If a bottle breaks in an incubator, up to 2 L of water must stay off the door and its gasket, even while the floor drain is blocked. The barrier stands just inside the mouth of a stainless chamber, whose level floor is 570 mm wide between the side walls, runs 484 mm back from the barrier, and meets the walls in corners of 30 mm radius; the lowest shelf is 214 mm above the floor. Hands, bottles and wiping cloths with 70% ethanol pass over it daily at 2 to 50 °C, and 1,000 are needed a year.

Spread over the floor, 2 L stands little more than 2,000,000 / (570 x 484) = 7 mm deep. I make the sill 35 mm high, so that a sudden spill can surge against it without going over, while the way to the lowest shelf stays open.

It is 0.76 mm 304, like the chamber's ethanol-proof surroundings, so it can be TIG welded to floor and walls without a seal that ages. It is laser cut and folded, 570 mm long to fill the width. Its two lower corners are cut to 30 mm radius, because square ones would foul the chamber's round corners and short ones would leak.

The top folds 10 mm into the chamber and then 5 mm down. Hands and cloths therefore meet a smooth bend instead of a cut edge, and the fold stiffens the long thin wall. The turned-down edge ends 30 mm above the floor, well clear of the standing water.

The part in CadQuery (millimetres):

```python
"""Sill."""

import cadquery as cq

T_INOX = 0.76
LINER = (570, 844)
LINER_R = 30
SILL_H = 35

# its cut edge is turned down
sill = (
    cq.Workplane("YZ", origin=(-LINER[0] / 2, 0, 0))
    .moveTo(10, SILL_H - 5)
    .lineTo(10, SILL_H - 2 * T_INOX)
    .tangentArcPoint((10 - 2 * T_INOX, SILL_H), relative=False)
    .lineTo(2 * T_INOX, SILL_H)
    .tangentArcPoint((0, SILL_H - 2 * T_INOX), relative=False)
    .lineTo(0, 0)
    .lineTo(T_INOX, 0)
    .lineTo(T_INOX, SILL_H - 2 * T_INOX)
    .tangentArcPoint((2 * T_INOX, SILL_H - T_INOX), relative=False)
    .lineTo(10 - 2 * T_INOX, SILL_H - T_INOX)
    .tangentArcPoint((10 - T_INOX, SILL_H - 2 * T_INOX), relative=False)
    .lineTo(10 - T_INOX, SILL_H - 5)
    .close()
    .extrude(LINER[0])
)
sill = sill.edges("|Y and <Z").fillet(LINER_R)

result = sill
```
